- Guides one end of two squaring bars over a stack of panels: a front bar pushed by air, and a back bar set by hand.
- Datum: the front edge of the front post, measured backward. The post is a tube 60 mm deep with a 3 mm wall, open for a screwdriver from its other side.
- Rear support: a steel block from 1,805 to 1,855 mm, on the outer side.
- Front bar: its 110 mm shoe travels from 130 to 400 mm and hooks round this part.
- Back bar: its sleeve, 120 mm long, slides between 685 and 1,805 mm and clamps anywhere. It must not come forward of 685.
- Loads: about 60 N down from the back bar and 80 N from the front bar; 400 N along the guide, 1,850 N at full air pressure.
- Panels pass 7 mm inside the post's face, so nothing may stick out there along the stack.
- 60 a year, dusty hall.

A sleeve and a hooked shoe both need a straight bar that is the same all along, and drawn flat bar comes that way. The way is bright S235, 16 x 40 mm and 1,855 mm long, sawn, drilled and blackened. No machining of the faces is needed, but drawn flat bar has sharp edges: the four long ones are ground to a 2 mm radius, to clear the round corners inside the sleeve.

It stands on edge. Over the 1,770 mm between its screws it sags about 0.4 mm by its own weight and as much again with the back bar in the middle. The front bar's weight, nearer the post, adds up to 0.25 mm there.

No screw head lies where anything slides. At the front, two M8 threads in the bar take screws from inside the post. At the rear, two 9 mm holes let screws through into the block, behind the sleeve's last position. An M8 thread in the underside, centred 678.5 mm from the datum, takes a cap screw whose 13 mm head stops the sleeve at 685 mm.

The model, in OpenSCAD:

```openscad
// Way. y runs backward, and the brief's datum lies at y = 70; z is up.

$fn = 96;

CLEAR_8 = 9;  // clearance hole, ISO 273
PUSHER_Y = 345;
NARROWEST = 250;
WAY_T = 16;
WAY_H = 40;
WAY_Y = [70, 1925];
WAY_R = 2;
WAY_SCREWS = [85, 115];
WAY_SEAT_SCREWS = [1887, 1913];
PUSH = 160;
WAY_STOP_Y = PUSHER_Y + PUSH + NARROWEST - 6.5;  // a cap screw's head stops the slider
WAY_STOP_DEPTH = 15;
eps = 0.1;

module bar() {
    translate([0, WAY_Y[1], 0])
        rotate([90, 0, 0])
            linear_extrude(WAY_Y[1] - WAY_Y[0])
                offset(r = WAY_R)
                    square([WAY_T - 2 * WAY_R, WAY_H - 2 * WAY_R], center = true);
}

module cross_holes(d, spots) {
    for (y = spots)
        translate([0, y, 0])
            rotate([0, 90, 0])
                cylinder(d = d, h = WAY_T + 2 * eps, center = true);
}

difference() {
    bar();
    cross_holes(8, WAY_SCREWS);
    cross_holes(CLEAR_8, WAY_SEAT_SCREWS);
    translate([0, WAY_STOP_Y, -WAY_H / 2 - eps])
        cylinder(d = 8, h = WAY_STOP_DEPTH + eps);
}
```
